The rotor core of a servo motor is built from two packs of sheets, each 23.8 mm long, pressed on one shaft. All sizes are from the shaft's axis.

What the sheet must do:
- Sit on a 16.03 mm shaft seat with a key 4 mm wide that stands 1.5 mm above it.
- Carry eight magnets a pack, bonded on, with an inner radius of 12.5 mm and a crown at 15 mm, and keep them evenly spaced.
- Turn the magnets of one pack 7.5° against those of the other, which cancels the main cogging with a twelve-slot stator. Both packs share the one straight key.
- Pass on 5 N m peak torque, at up to 6,000 rpm.

Quantity: 2,720,000 sheets a year.

The sheet carries the magnets' flux, so it is electrical steel, 0.35 mm, stamped in a progressive die. 68 sheets make a pack.

Two kinds of sheet would give the 7.5° stagger but need a second die. Instead I put the key notch 3.75° off a magnet's centre. Turn a pack over and its magnets stand 3.75° to the other side of the key, so one sheet serves both.

The outside is 25 mm, with eight ribs between the magnets, 0.7 mm wide and 0.7 mm high. They space the magnets during bonding and back up the glue. At 5 N m each magnet pushes with 5,000 / 12.5 / 16 = 25 N, only 1.5 MPa of shear in a rib.

The bore is 16.01 mm, a light press on the shaft. The notch is 4.1 mm wide and 1.8 mm deep, so the key drives on its sides and not its top.

The part in CadQuery (millimetres):

```python
"""Rotor lamination. The key notch stands half the stagger off a pole: the second stack is turned over."""

import cadquery as cq

CLIP_PLAY = 0.1
SHEET = 0.35
POLES = 8
STAGGER = 7.5
CORE_D, CORE_BORE, RIB_W, RIB_H = 25, 16.01, 0.7, 0.7
KEY_W = 4
KEY_NOTCH = 1.8

rib = (
    cq.Workplane("XY")
    .rect(2 * RIB_H, RIB_W)
    .extrude(SHEET)
    .edges("|Z")
    .fillet(0.2)
)
ribs = (
    cq.Workplane("XY")
    .polarArray(CORE_D / 2, 180 / POLES, 360, POLES)
    .eachpoint(lambda loc: rib.val().moved(loc))
)

notch = (
    cq.Workplane("XY")
    .rect(2 * KEY_NOTCH, KEY_W + CLIP_PLAY)
    .extrude(SHEET)
    .edges("|Z")
    .fillet(0.2)
    .translate((CORE_BORE / 2, 0, 0))
    .rotate((0, 0, 0), (0, 0, 1), STAGGER / 2)
)

lamination = (
    cq.Workplane("XY")
    .circle(CORE_D / 2)
    .circle(CORE_BORE / 2)
    .extrude(SHEET)
    .union(ribs)
    .cut(notch)
)

result = lamination
```
